Refrigerant in a chiller's condenser runs to and fro through a block of aluminium fins. Each of these U-shaped tubes makes two passes. Distances are from the middle of the block, along the tubes.

- The two passes are 30 mm apart.
- Fins and end plates have 9.72 mm holes. The plates' outer faces are at 151.5 mm on both sides.
- The tube must slide in freely from one side, then grip every fin tightly for heat.
- At the far side the open ends stand at 158 mm. Each takes a 7.94 mm copper tube, 8 mm deep, brazed by torch.
- On the bend's side, a frame post stands at 189 mm.
- R134a with ester oil, up to 21 bar.
- 22,500 a year.

Sliding in freely and gripping tightly ask for two diameters, so the tube gets one after the other. It goes in at 9.52 mm, with 0.2 mm of play. Rods then expand both legs to 9.79 mm, 0.07 mm more than the holes. Soft copper allows this, bends tightly, brazes well and conducts heat.

At 9.72 mm the legs would only fill the holes and not grip: that leaves no squeeze, and the copper springs back a little. At 9.79 mm they stretch each fin's hole by 0.07 mm, so that the aluminium springs back on to them.

The wall is 0.8 mm. After expansion the bore is 8.24 mm, so the 7.94 mm tube enters the open end directly, with 0.15 mm all round for the braze. A wall of 0.75 mm would leave 0.20 mm, which is wide for a brazed joint. No separate sockets are needed. At 21 bar the hoop stress is 2.1 × 8.24 / (2 × 0.77) = 11 MPa, which is low for soft copper.

The bend has a 15 mm centre-line radius, only 1.6 tube diameters, so it is made over a mandrel to keep it round. The rods cannot follow it, and it stays at 9.52 mm. The legs reach full size 2.5 mm outside the end plate, so the plate is gripped too. The bend's crown is at 178 mm, 11 mm short of the post.

CAD program (build123d, mm):

```python
"""Hairpin. Its legs run along z, from the bend at z = 0, which lies 158 mm from the block's middle, to the open ends at z = 316."""

import math
from build123d import *

CUT = Mode.SUBTRACT
TUBE_PITCH = 30
COIL_END = 158
TUBE_D = 9.52
TUBE_HOLE, TUBE_SQUEEZE, EXPANDED_FROM = 9.72, 0.07, (2, 4)  # the hairpins are laced through loosely, then expanded until they stretch the holes
TUBE_WALL = 0.8  # the next size of tube goes straight into an expanded hairpin's bore


def turned(*profile, mode=Mode.ADD):
    """A body of revolution about z, from the (diameter, z) corners of its section."""
    with BuildSketch(Plane.XZ) as section:
        Polygon(*[(d / 2, z) for d, z in profile], align=None)
    revolve(section.sketch, Axis.Z, mode=mode)


def u_tube(d, leg):
    half = TUBE_PITCH / 2
    with BuildPart() as bend:
        with BuildLine() as path:
            Line((-half, 0, leg), (-half, 0, 0))
            ThreePointArc((-half, 0, 0), (0, 0, -half), (half, 0, 0))
            Line((half, 0, 0), (half, 0, leg))
        with BuildSketch(Plane((-half, 0, leg))):
            Circle(d / 2)
            Circle(d / 2 - TUBE_WALL, mode=CUT)
        sweep(path=path.wire())
    return bend.part


(start, full), bore, end = EXPANDED_FROM, TUBE_D - 2 * TUBE_WALL, 2 * COIL_END
expanded = TUBE_HOLE + TUBE_SQUEEZE
wide, bend = math.sqrt(expanded ** 2 - TUBE_D ** 2 + bore ** 2), u_tube(TUBE_D, start)
with BuildPart() as leg:
    turned((bore, start), (TUBE_D, start), (expanded, full), (expanded, end), (wide, end), (wide, full))
with BuildPart() as hairpin:
    add(bend)
    with GridLocations(TUBE_PITCH, 0, 2, 1):
        add(leg.part)

result = hairpin.part
```
